Looking into a microscope eyepiece, the user sees a round image with a crisp black border. This part makes that border.

It sits in the eyepiece barrel, in the plane where the image forms. Take that plane as zero and measure downwards, away from the eye.

- At zero the barrel has a shoulder facing down, around a 24.5 mm bore.
- Below it the bore has a 27 x 0.5 mm thread, usable from 1 mm down to 10 mm, where the barrel ends.
- The field must be 23 mm wide.

Light comes from below and spreads slightly. The eyepiece magnifies the border ten times, so burrs and glints will show. The part goes in from below with a blade spanner and must come out again for cleaning. 200 a year, two in each microscope.

The border is sharp only if its edge lies in the image plane. So the part is a threaded ring that screws up against the shoulder: its upper face is then at zero without any adjustment.

The opening is 23 mm, with a land 0.5 mm long at the top. Below the land it widens to 24 mm at the lower end. The wall so leans back from the edge and doesn't appear as a second, blurred border.

The ring is 4 mm high. The first millimetre has no thread to grip, and the other three hold by six pitches, plenty for a part that carries nothing. A slot 1.5 mm wide and 0.8 mm deep across the lower face takes the spanner, well away from the visible edge.

It is turned from aluminium bar, with the edge cut last and left sharp, and anodised black against glints.

The model, in FreeCAD:

```python
"""Field stop."""

import FreeCAD as App
import Part
from FreeCAD import Vector

RING_SLOT = 1.5, 0.8
FIELD_D = 23
EYE_RING_D = 27
FIELD_STOP_H = 4


def slotted_ring(outside, inside, height):
    ring = Part.makeCylinder(outside / 2, height).cut(Part.makeCylinder(inside / 2, height))
    width, depth = RING_SLOT
    slot = Part.makeBox(outside + 2, width, depth + 1, Vector(-outside / 2 - 1, -width / 2, height - depth))
    return ring.cut(slot)


def make_field_stop():
    """Screwed in from below; its sharp edge bounds the image"""
    ring = slotted_ring(EYE_RING_D, FIELD_D, FIELD_STOP_H)
    flare = Part.makeCone(FIELD_D / 2, (FIELD_D + 1) / 2, FIELD_STOP_H - 0.5, Vector(0, 0, 0.5))
    return ring.cut(flare).removeSplitter()


result = make_field_stop()
Part.show(result)
```
